- Clamps one corner of an air cylinder's end cap, and offers the customer a thread for a mounting bracket.
- Datum: its seat in the cap, with the mounting face 20.1 mm above.
- An M6 tie rod enters from the seat and fills the first 7 mm.
- An M6 8.8 bracket screw enters from the mounting face, needs at least 9 mm of thread, and pulls up to 8.3 kN. Air at proof pressure adds at most 0.74 kN to the seat's load.
- The seat is cast aluminium that yields near 160 MPa: a flat 10.5 mm across with a 6.3 mm hole.
- The pocket is 12.5 mm across at its mouth and 11.4 at its floor.
- Tightened to 6 N m from the mounting face only.
- Needed: 160,000 a year.

The nut must be turned from above, yet let a screw in by the same way. A hexagon socket 6.1 mm across flats does both: it takes a 6 mm key, and an M6 screw passes through it.

Below the 3.5 mm socket, 16.5 mm of thread remain: 7 mm for the tie rod and 9.5 mm for the screw. That makes the nut 20 mm long, 0.1 mm short of the mounting face. The bracket lands on the cap, and its screw can draw the nut up.

The diameter is 11 mm, close to what the pocket's floor admits, because the aluminium seat is the weak partner. About 54 mm² bear, so 8.3 kN gives 154 MPa, just under yield. With all the air's force added it is 168 MPa, just over, so the seat has to be tested.

At this number, C10C steel is cold headed, pierced and tapped. The thread is cut to 6G to leave room for zinc.

The part in build123d (millimetres):

```python
"""Sleeve nut. It bears on z = 0. The tie rod takes the inner end of its thread, a bracket's screw the rest."""

from build123d import *

FINE_BREAK = 0.2
TIE_M = 6
SLEEVE_D, SLEEVE_L, SLEEVE_KEY, SLEEVE_KEY_DEPTH = 11, 20, 6.1, 3.5  # its seat bears the whole pull of an M6 8.8 screw
ON_FLOOR = (Align.CENTER, Align.CENTER, Align.MIN)


def rims(shape, d, z):
    """The round edges of diameter d at height z."""
    return shape.edges().filter_by(GeomType.CIRCLE).filter_by(lambda e: abs(2 * e.radius - d) < 1e-3 and abs(e.arc_center.Z - z) < 1e-3)


with BuildPart() as nut:
    Cylinder(SLEEVE_D / 2, SLEEVE_L, align=ON_FLOOR)
    chamfer(nut.edges().filter_by(GeomType.CIRCLE), FINE_BREAK)
    with BuildSketch(Plane.XY.offset(SLEEVE_L)):
        RegularPolygon(SLEEVE_KEY / 2, 6, major_radius=False)
    extrude(amount=-SLEEVE_KEY_DEPTH, mode=Mode.SUBTRACT)
    Hole(TIE_M / 2)
    chamfer(rims(nut, TIE_M, 0), FINE_BREAK)

result = nut.part
```
